Please design the piece that ties a toothed belt to a sliding carriage. Each robot has three, so we need 900 a year.

Datum: the carriage's flat underside, over the middle of the belt loop; x along the belt, y across, z up. The carriage offers M3 screws from above at (±15, 2). The belt is HTD 3M, 9 mm wide, its middle at z -8. Its teeth face the loop's middle; the land between them is at y 9.17 and the back at y 10.35. The joint must pull 125 N both ways without play, and it must be possible to lay the closed belt in from above while the carriage is off. A key can reach in from the +y side, but only between x -10 and 10, as rail blocks stand on either side of that gap.

Keep between the other belt run at y -8 and a sensor at y 15, above a floor at z -16, and within 34 mm each way along x. The sensor's flag, screwed under the carriage, also takes x -44 to -24 from y 9 outward.

The belt is closed, so it must drop in from above: I give the block a slot open at the top, 2.5 mm wide and 12.6 mm deep, just past the belt's lower edge. Fourteen tooth gaps share 125 N, about 9 N each, and set the length at 44 mm.

The block is milled from 6061 bar. Milling tooth shapes this small and deep is slow, so the gaps are a row of 1.8 mm holes at 3 mm pitch, which a slitting saw then opens. They are 0.1 mm narrower than the teeth and pinch them.

The slot leaves 1.3 mm behind the belt for a thin steel strip. Three M3 set screws through the 2.7 mm outer wall press it on the belt's back, which takes out the play. Two M3 threads, 8 mm deep, take the carriage's screws. The block ends at y 14.4, clear of the sensor, and 1 mm above the floor.

CAD program (build123d, mm):

```python
"""Belt clamp. Three set screws and a gib press the belt into the tooth gaps, without play."""

import math
from collections import namedtuple
from build123d import *

COARSE = {3: 0.5, 4: 0.7, 5: 0.8, 6: 1.0, 8: 1.25, 10: 1.5, 12: 1.75}
BLOCK_TOP = 16
BELT_PITCH = 3
BELT_Z = 8
PULLEY_TEETH = 20
PITCH_R = BELT_PITCH * PULLEY_TEETH / (2 * math.pi)
BELT_LAND = PITCH_R - 0.38
TOOTH_LINE = PITCH_R - 0.58
TOOTH_D = 1.9
CLAMP_TEETH, CLAMP_L, CLAMP_Y, CLAMP_H, CLAMP_SLIT, CLAMP_DEEP = 14, 44, (-2.5, 14.4), 15, 2.5, 12.6
CLAMP_GAP_D = TOOTH_D - 0.1
CLAMP_SCREWS = [(-15, 2), (15, 2)]
GIB_PITCH = 7.5
GIB_SCREW_L = 3
SOUTH = (0, -1, 0)
DOWN = (0, 0, -1)
CUT = Mode.SUBTRACT
Holes = namedtuple("Holes", "spots way d depth pitch blind head sink ream runout", defaults=(0, False, None, 0, False, 2))


def tapped(spots, way, size, depth, blind=False, runout=2):
    """Tapped holes; size is a metric coarse thread or (diameter, pitch). A blind one is drilled so many pitches deeper."""
    d, pitch = size if isinstance(size, tuple) else (size, COARSE[size])
    return Holes(spots, way, d, depth, pitch, blind, runout=runout)


def core_drill(holes):
    """Diameter and full depth of the drill for these holes."""
    if holes.ream:
        return round(holes.d - (0.5 if holes.d > 13 else 0.2), 1), holes.depth + 0.5 * holes.blind
    d = holes.d - holes.pitch
    return round(d * 2) / 2 if holes.pitch and d > 13 else round(d + 0.001, 1), holes.depth + holes.runout * holes.pitch * holes.blind


def drill(*tables):
    """Cuts tables of holes into the part being built."""
    for holes in (h for table in tables for h in table.values()):
        r = holes.d / 2
        if holes.head:
            rim = [(holes.head[0] / 2, 0), (holes.head[0] / 2, holes.head[1]), (r, holes.head[1])]
        else:
            rim = [(holes.sink / 2, 0), (r, holes.sink / 2 - r)] if holes.sink else [(r, 0)]
        end = [(r, holes.depth), (0, holes.depth)]
        if holes.blind:
            core, deep = core_drill(holes)
            step = [(r, holes.depth), (core / 2, holes.depth)] if holes.pitch or holes.ream else []
            end = [*step, (core / 2, deep), (0, deep + 0.3 * core)]
        tool = Solid.revolve(half_section([(0, 0), *rim, *end]), 360, Axis.Z)
        with Locations(*[facing(spot, holes.way) for spot in holes.spots]):
            add(tool, mode=CUT)


def facing(at, way, x=None):
    return Plane(origin=at, x_dir=x, z_dir=way).location


def half_section(profile):
    return Face(Wire.make_polygon([(r, 0, z) for r, z in profile]))


def block(x0, x1, y0, y1, z0, z1, mode=Mode.ADD):
    with Locations(((x0 + x1) / 2, (y0 + y1) / 2, (z0 + z1) / 2)):
        Box(abs(x1 - x0), abs(y1 - y0), abs(z1 - z0), mode=mode)


def level(spots, z):
    return [(x, y, z) for x, y in spots]


CLAMP_TOOTH_X = [(k - (CLAMP_TEETH - 1) / 2) * BELT_PITCH for k in range(CLAMP_TEETH)]
CLAMP_HOLES = dict(
    teeth=Holes([(x, TOOTH_LINE, 0) for x in CLAMP_TOOTH_X], DOWN, CLAMP_GAP_D, CLAMP_DEEP, blind=True),  # HTD 3M
    gib=tapped([(k * GIB_PITCH, CLAMP_Y[1], BELT_Z - BLOCK_TOP) for k in (-1, 0, 1)], SOUTH, 3, GIB_SCREW_L + 0.4, blind=True),
    screws=tapped(level(CLAMP_SCREWS, 0), DOWN, 3, 8, blind=True))

with BuildPart() as part:
    block(-CLAMP_L / 2, CLAMP_L / 2, *CLAMP_Y, -CLAMP_H, 0)
    drill(CLAMP_HOLES)
    block(-CLAMP_L, CLAMP_L, BELT_LAND, BELT_LAND + CLAMP_SLIT, -CLAMP_DEEP, 0, CUT)

result = part.part
```
